- One of two upright sides of a lander's tilting foot; the pair holds the leg's pivot.
- Datum: centre of the foot disc's underside.
- Foot disc: 4 mm thick, with one central opening, 30.25 x 16 mm, for both sides and the foot of the stop finger.
- Pivot: M5 screw, 80 mm up. The leg between the sides is 5 mm thick with a 1 mm washer on each face; its end has a 25 mm radius.
- A stop finger, 8 mm wide and 5 mm thick, stands between the sides on the centre line up to 60 mm. One side of each pair must support it along both edges.
- Load on the pair at the pivot: 400 N down, or 200 N square to the sides.
- Sea water and mud; 72 a year.

Pushed square to its face, the cheek is a short cantilever, so it wants width at the foot. I taper it from 68 mm at the disc to a 17 mm radius round the pivot, laser cut from 4 mm 316. A 30 mm tab drops into the disc and ends flush underneath. The weld there is dressed flush too, so it doesn't lift the foot.

Two slots leave a bar 8 mm wide up the middle. The bar covers the stop finger exactly, so a welder reaches both edges of the finger through the slots. The other cheek of the pair stays free of the finger and can be drawn onto the washers by the pivot screw.

The weakest section is the tab, where it enters the disc. Half the side load, 100 N at 76 mm, gives 7,600 / 80 = 95 MPa there. The pivot hole is 5.3 mm, for little rattle on an M5 screw.

The model, in build123d:

```python
"""Foot cheek, lying flat: y is the height above the disc's underside, z the thickness."""

import math
from build123d import *

PLATE = 4  # this cheek and the foot disc
PIVOT_Z, PIVOT_HOLE = 80, 5.3
CHEEK_BASE = 68
CHEEK_TOP_R = 17
CHEEK_BAR, CHEEK_SLOT_Z, CHEEK_SLOT_X = 8, (20, 62), (20, 13)
FOOT_TAB = 30


def outline(*corners):
    """A polygon through (x, y) or (x, y, corner radius)."""
    with BuildSketch() as flat:
        with BuildLine():
            Polyline(*[c[:2] for c in corners], close=True)
        make_face()
        for x, y, radius in (c for c in corners if len(c) > 2):
            fillet(flat.vertices().sort_by_distance((x, y, 0))[0], radius)
    return flat.sketch if flat.face().normal_at().Z > 0 else Sketch([-flat.face()])


def symmetric(*half):
    """An outline from its right half."""
    return outline(*half, *[(-c[0], *c[1:]) for c in reversed(half) if c[0]])


def paired(*corners):
    """An outline and its mirror image."""
    return [outline(*corners), outline(*[(-c[0], *c[1:]) for c in corners])]


lean = math.atan((CHEEK_BASE / 2 - CHEEK_TOP_R) / (PIVOT_Z - PLATE))
(low, high), (wide, narrow) = CHEEK_SLOT_Z, CHEEK_SLOT_X
with BuildPart() as cheek:
    with BuildSketch():
        add(symmetric((FOOT_TAB / 2, 0), (FOOT_TAB / 2, PLATE), (CHEEK_BASE / 2, PLATE), (CHEEK_TOP_R * math.cos(lean), PIVOT_Z + CHEEK_TOP_R * math.sin(lean))))
        with Locations((0, PIVOT_Z)):
            Circle(CHEEK_TOP_R)
            Circle(PIVOT_HOLE / 2, mode=Mode.SUBTRACT)
        add(paired((CHEEK_BAR / 2, low, 2), (wide, low, 2), (narrow, high, 2), (CHEEK_BAR / 2, high, 2)), mode=Mode.SUBTRACT)
    extrude(amount=PLATE)

result = cheek.part
```
